Each folding arm of a drone that weighs 98.5 kg loaded swings on one pin, and this is it.

Take the fork's mid-height as datum. The fork's two aluminium cheeks run from 22 to 35 mm above and below it, with 12 mm reamed holes in line. Between them sits the arm's tongue, with two flanged bushes of 12 mm bore. They bear from about 10 to 22 mm above and below the datum.

At peak thrust the arm pulls across the pin with 6 kN. It folds through 131 degrees by hand, several times a day, in water and detergent. The pin goes in from above, must not fall out if its fastening comes loose, and must come out with hand tools at the depot. We need 1,200 a year.

The holes fix the diameter, and bending decides the steel. Each end takes 3 kN, and the bush's middle lies 12.6 mm from the cheek's: 3,000 x 12.6 / 168 mm³ = 225 MPa. Hardened 420 stainless carries that with a wide margin and resists wear and spray.

The pin is turned, hardened and ground to 11.97 mm, which leaves 0.03 mm of play in the reamed holes. A relief 1.3 mm wide and 0.2 mm deep under the head lets the grinding wheel run out, and a 0.5 mm chamfer leads the pin in.

The head is a hexagon of 16 mm across flats and 5 mm high. It sits on top, so gravity keeps the pin in, and a spanner can hold it. An M6 thread, 13 mm deep, takes a screw and washer from below. The shank is 69.8 mm long in a 70 mm fork, so the washer seats on the fork and not on the pin.

CAD program (CadQuery, mm):

```python
"""Pivot pin. z points up from the head's underside, which lies 35 mm above the fork's mid-height."""

import math
import cadquery as cq

BEAM_HALF = 35
PIN_D, PIN_PLAY, RELIEF_W, RELIEF_DEPTH = 12, 0.03, 1.3, 0.2  # peak thrust puts 6 kN on the pivot pin
LEAD_IN = 0.5


def ground_shank(r, start, shoulder):
    """From the chamfered end to the relief where the wheel runs out."""
    return [(r - LEAD_IN, start), (r, start + LEAD_IN), (r, shoulder - RELIEF_W), (r - RELIEF_DEPTH, shoulder - RELIEF_W), (r - RELIEF_DEPTH, shoulder)]


def pin_profile(d, grip, head_r, head_h):
    return [(0, -grip), *ground_shank((d - PIN_PLAY) / 2, -grip, 0), (head_r, 0), (head_r, head_h - 0.8), (head_r - 0.8, head_h), (0, head_h)]


PIVOT_GRIP, PIVOT_HEAD = 2 * BEAM_HALF - 0.2, (16, 5)
PIVOT_PROFILE = pin_profile(PIN_D, PIVOT_GRIP, PIVOT_HEAD[0] * 0.6, PIVOT_HEAD[1])
THREAD_D, THREAD_PITCH, THREAD_DEPTH = 6, 1, 13

pin_end = cq.Workplane("XY", origin=(0, 0, -PIVOT_GRIP))
thread = pin_end.circle(THREAD_D / 2).extrude(THREAD_DEPTH)
tap_drill = pin_end.circle((THREAD_D - THREAD_PITCH) / 2).extrude(THREAD_DEPTH + 2.5 * THREAD_PITCH)
hexagon = cq.Workplane("XY").polygon(6, PIVOT_HEAD[0] / math.cos(math.pi / 6)).extrude(2 * PIVOT_GRIP, both=True)

pin = (
    cq.Workplane("XZ")
    .polyline(PIVOT_PROFILE)
    .close()
    .revolve(360, (0, 0, 0), (0, 1, 0))
    .cut(thread)
    .cut(tap_drill)
    .intersect(hexagon)
)

result = pin
```
